This part hangs an exoskeleton's hip drive from the post above it and lets the leg lean 10° either way. Sixty a year, indoors, under a cover.

Datum: hip axis; u up, f forward, z outboard.

- **Drive:** a round body of radius 47, with a flat lug 54 wide, inboard face at z 28, ending at u 88. Four M6 screws at u 55 and 80, f ±13; two 4 mm dowels at u 68, f ±15. A sensor hub of 11 mm reaches z 19 at u 62.8, its shaft beyond.
- **Post:** 33.9 wide, on a 10 mm pin along f at u 114, z 40, in two flanged bushes, 12 outside, 9 long, flanges 1 thick. At full lean its slopes land flat at z 23.
- **Rubber buffer:** 40 high, 25 wide, 12 thick, centred on u 114, inboard face at z 15.
- **Lid:** two M4 screws from inboard at u 82, f ±22; keep outboard of z 7.

Loads: 46 Nm sideways; 57 Nm about the hip axis, and 91 Nm in a fall.

Seat, stop floor and pin bore must stay true to each other, so I mill the bracket from one block of 7075-T6 and ream both cheeks in one pass.

The seat under the lug is 13 mm thick, enough for the M6 threads. Above it the plate thins to 8 mm, whose face at z 23 is also the lean stop. That thin section is 54 wide: 46 Nm on 54 × 8² / 6 = 576 mm³ gives 80 MPa.

The cheeks are 9 mm thick and stand 36 apart, which leaves room for the post and both bush flanges. The hip torque reaches them as a couple, in a fall 91 Nm / 44 mm = 2,100 N on each bush.

The buffer lies in a pocket through the plate, with 1.5 mm of room to bulge. A 6 mm floor behind closes the pocket and replaces the metal cut out. A 14 mm slot clears the sensor hub and saves mass.

The model, in CadQuery:

```python
"""Hip bracket."""

import cadquery as cq

SIDES = (1, -1)
SWIVEL_Z = 40
DOWEL_SLIP = 4.03
LUG_Z = 28
LUG_W = 54
LUG_END = 88
BRACKET_SLOT_X = 78
POT_X = 62.8
PULLEY_HOLE = 14
LUG_SCREWS = [(x, y) for x in (55, 80) for y in (-13, 13)]
LUG_DOWELS = [(68, -15), (68, 15)]
OUTER_X = 48
OUTER_Z = 15
FLEX_X = 114
CHEEK = 11
FORK_W = 36
FLEX_BUSH_D = 12
ROCKER = 17
BRACKET_END = 135
BUFFER_L = 40
BUFFER_W = 25
BUFFER_SEAT = 8
BUFFER_ROOM = 1.5
BUFFER_FLOOR = 6
HIP_LID_SCREWS = [(82, -22), (82, 22)]


def rounded(x0, x1, y0, y1, z0, z1, r):
    return (
        cq.Workplane("XY", origin=((x0 + x1) / 2, (y0 + y1) / 2, z0))
        .box(x1 - x0, abs(y1 - y0), z1 - z0, centered=(True, True, False))
        .edges("|Z")
        .fillet(r)
    )


def lug_slot(end):
    """Between the rows of screws: it clears the sensor's hub and shaft, and saves mass."""
    return (
        cq.Workplane("XY", origin=((POT_X + end) / 2, 0, OUTER_Z))
        .slot2D(end - POT_X + PULLEY_HOLE, PULLEY_HOLE)
        .extrude(LUG_Z - OUTER_Z)
    )


FLOOR_Z = SWIVEL_Z - ROCKER
BUFFER_Z = FLOOR_Z - BUFFER_SEAT


def buffer_seat():
    half = BUFFER_W / 2 + BUFFER_ROOM
    return rounded(FLEX_X - BUFFER_L / 2 - BUFFER_ROOM, BRACKET_END + 12, -half, half, BUFFER_Z, FLOOR_Z, 4 + BUFFER_ROOM)


def buffer_back():
    half = BUFFER_W / 2 + BUFFER_ROOM + 5
    return rounded(LUG_END + 1, BRACKET_END, -half, half, BUFFER_Z - BUFFER_FLOOR, OUTER_Z, 3)


half = LUG_W / 2
plan = [
    (OUTER_X, -half),
    (FLEX_X + CHEEK + 1, -half),
    (BRACKET_END, 6 - half),
    (BRACKET_END, half - 6),
    (FLEX_X + CHEEK + 1, half),
    (OUTER_X, half),
]
bracket = (
    cq.Workplane("XY", origin=(0, 0, OUTER_Z))
    .polyline(plan)
    .close()
    .extrude(FLOOR_Z - OUTER_Z)
    .edges("|Z")
    .fillet(3)
    .union(rounded(OUTER_X, LUG_END, -half, half, FLOOR_Z, LUG_Z, 3))
)
for side in SIDES:
    bracket = bracket.union(
        rounded(FLEX_X - CHEEK, FLEX_X + CHEEK, side * FORK_W / 2, side * half, FLOOR_Z, SWIVEL_Z + CHEEK, 2)
    )

flex_bore = cq.Workplane("XZ").center(FLEX_X, SWIVEL_Z).circle(FLEX_BUSH_D / 2).extrude(half, both=True)
bracket = (
    bracket.union(buffer_back())
    .cut(buffer_seat())
    .cut(flex_bore)
    .cut(lug_slot(BRACKET_SLOT_X))
)
for d, spots in ((6, LUG_SCREWS), (DOWEL_SLIP, LUG_DOWELS), (4, HIP_LID_SCREWS)):
    bracket = bracket.cut(
        cq.Workplane("XY", origin=(0, 0, OUTER_Z)).pushPoints(spots).circle(d / 2).extrude(LUG_Z - OUTER_Z)
    )

result = bracket
```
